- Turns an elevon or a rudder of a drone from a servo that sits on the hinge line. Four per aircraft, 20 a year.
- Datum: the servo shaft's axis, which is also the hinge.
- Shaft: 8 mm round with two flats 6 mm apart, 6 mm of it usable.
- The printed plastic surface slides forward over this part and must be driven without visible play. One M3 screw, square to the surface and 18 mm behind the axis, keeps it from sliding off.
- The thinnest surface is 23 mm thick at the hinge, and the part must stay hidden inside it.
- Torque: 4 N m continuous, 6 N m peak, both ways, over ±20°.
- Outdoor use, with vibration from fans.

Six newton-metres on two short flats decides the material. Over 6 mm of length, with each flat reaching 2.65 mm from its middle, the pressure at the flats' edges peaks near 214 MPa. I use 7075-T6, which leaves about twice that before it yields.

The blank is laser-cut from 6.35 mm plate, so the whole usable shaft is engaged. Its outline is a wedge: 7 mm radius round the shaft, 3.5 mm radius at the end, 27 mm between centres. The long flanks press on the plastic over a wide area, and the 14 mm root stays hidden in a 23 mm surface.

The bore is 0.1 mm larger than the shaft, for assembly. An M3 set screw through the root bears on one flat and takes up that play. A second M3 thread crosses the wedge 18 mm from the axis for the surface's screw.

The model, in OpenSCAD:

```openscad
// Drive horn.

$fn = 96;

SERVO_SHAFT = 8;
SERVO_FLATS = 6;
HORN = 6.35;
HORN_SHAPE = [7, 27, 3.5];  // root radius, reach, tip radius
HORN_SCREW = [18, -8];
eps = 0.01;

// The servo's output shaft across its two flats.
module servo_drive(play = 0) {
    intersection() {
        circle(d = SERVO_SHAFT + play);
        square([2 * SERVO_SHAFT, SERVO_FLATS + play], center = true);
    }
}

// Two circles on x, and their tangents.
module wedge(root, reach, tip) {
    hull() {
        circle(root);
        translate([reach, 0]) circle(tip);
    }
}

// Round the hinge line, pointing aft along x.
module horn_outline() {
    wedge(HORN_SHAPE[0], HORN_SHAPE[1], HORN_SHAPE[2]);
}

// The child is the outline of the bore.
module horn(set_screw = false) {
    difference() {
        linear_extrude(HORN) horn_outline();
        translate([0, 0, -eps]) linear_extrude(HORN + 2 * eps) children();
        translate([HORN_SCREW[0], 0, HORN / 2])
            rotate([90, 0, 0])
                cylinder(h = 4 * HORN_SHAPE[0], r = 1.5, center = true);  // M3
        if (set_screw)
            translate([0, 0, HORN / 2])
                rotate([90, 0, 0])
                    cylinder(h = 2 * HORN_SHAPE[0], r = 1.5);  // M3
    }
}

// A set screw on one flat of the servo's shaft takes up the play.
module drive_horn() {
    horn(set_screw = true) servo_drive(0.1);
}

drive_horn();
```
